- Guides a 13.5 kg counterweight up and down inside a clinic cart, over 90 mm of travel.
- Stands upright between a 4 mm floor plate and a 10 mm bracket tab, whose facing surfaces are 250 mm apart. Each has a 6.6 mm hole on the rod's axis.
- The weight runs on plain plastic bushes of 12.1 mm bore; two rods stand 190 mm apart.
- A rope lifts the weight at its middle, so side load comes only from jolts while wheeling: take the full weight sideways, shared by both rods.
- Dry, indoors, no lubrication. Twenty a year.

The bushes set the diameter at 12 mm and the two plates set the length at 250 mm, so what remains is stiffness and how the ends hold.

Sideways, each rod takes 66 N. In the middle of the span it bends by 66 x 250³ / (48 x 193,000 x 1,018) = 0.11 mm, too little to jam a bush.

Both ends are faced square and tapped M6, 15 mm deep. The screws come through the plates, and the rod also ties floor and bracket together at the right distance. No shoulder or cross hole interrupts the running surface.

I use bright 303 bar: its drawn skin is smooth enough for plastic bushes, and it needs no coating that could wear off.

The part in FreeCAD (millimetres):

```python
"""Guide rod."""

import math
import FreeCAD as App
import Part
from FreeCAD import Vector

PITCH = {3: 0.5, 4: 0.7, 5: 0.8, 6: 1, 8: 1.25, 10: 1.5}
TAP_DRILL = {3: 2.5, 4: 3.3, 5: 4.2, 6: 5, 8: 6.8, 10: 8.5}
TAP_DEPTHS = dict(cap=8, frame=12, bar=12.5, joint_shaft=12, foot_hub=10, pillar=17, hip_shaft=20, corner=15, guide=15, clip=7)
GUIDE_D = 12
GUIDE_L = 250


def revolved(*points):
    """A turned body about Z, from its half section as (radius, z)."""
    corners = [Vector(r, 0, z) for r, z in points]
    section = Part.Face(Part.makePolygon(corners + corners[:1]))
    return section.revolve(Vector(0, 0, 0), Vector(0, 0, 1), 360)


def tapped(d, depth):
    """What a blind tapped hole takes out: the thread, and the core hole two pitches deeper."""
    core, end = TAP_DRILL[d] / 2, -depth - 2 * PITCH[d]
    return revolved((0, 0), (d / 2, 0), (d / 2, -depth), (core, -depth), (core, end), (0, end - core * math.tan(math.radians(20))))


rod = Part.makeCylinder(GUIDE_D / 2, GUIDE_L)
hole = tapped(6, TAP_DEPTHS["guide"])
rod = rod.cut(hole.rotated(Vector(0, 0, 0), Vector(1, 0, 0), 180))
rod = rod.cut(hole.translated(Vector(0, 0, GUIDE_L)))

result = rod
Part.show(result)
```
